- Keeps spray and slurry (IP65) out of the hole through which a motor's connector enters its housing.
- Centre of the hole is the datum, mm. The hole is 11 across, in a flat machined pad about 20.2 square. Toward the middle of one side of the pad, a cast pocket 5 wide opens into the hole and reaches 8 from the centre; it is open at the pad's face too.
- The connector's flange is 20 square. Below it, a neck of 8.8 widens to a stub of 10.2 that enters the hole.
- Four lands, 4.6 across and 1 high, stand on the pad on a 14 square. The flange is screwed down onto them, and the screws run through their middles into blind holes.
- The part should stay on the connector when this is taken out for replacement.
- 5,000 a year.

The lands fix the gap at 1 mm however hard the screws are tightened, so a soft seal can be squeezed by a known amount. Closed-cell nitrile sponge 1.5 mm thick is pressed by a third. It fills small marks in the pad, needs little force from four small screws, and takes up hardly any water.

The outline is the flange's 20 mm square with its corners cut away round the lands, with 0.1 mm of play. What is left is a cross with arms 9.2 mm wide. At its narrowest, between the hole's edge and a land, it still covers 2 mm of the pad. The arm over the pocket also reaches 2 mm past the pocket's end; a round seal that fits between the lands ends at 7.5 mm from the centre and would leave the pocket open. The screws lie outside this seal, so their threads need none.

The 8.8 mm hole fits the neck. It stretches over the 10.2 mm stub once and then stays on the connector. A flat shape like this is cut from sheet with a steel-rule die.

The part in OpenSCAD (millimetres):

```openscad
// Receptacle gasket. A cross that lies between the four lands.

$fn = 96;

LAND_D = 4.6;  // the receptacle is clamped on four lands, which limit its gasket's squeeze
RECEPTACLE = 20;
RECEPTACLE_PITCH = 14;
NECK_D = 8.8;  // keeps the gasket captive under the flange
GASKET_T = 1.5;
GASKET_PLAY = 0.2;

clear = (LAND_D + GASKET_PLAY) / 2;

module rounded_square(size, r) {
    offset(r = r) offset(delta = -r) square(size);
}

module gasket() {
    linear_extrude(GASKET_T)
        difference() {
            square(RECEPTACLE, center = true);
            circle(d = NECK_D);
            for (a = [0 : 90 : 270])
                rotate(a)
                    translate([RECEPTACLE_PITCH / 2 - clear, RECEPTACLE_PITCH / 2 - clear])
                        rounded_square(RECEPTACLE, clear);
        }
}

gasket();
```
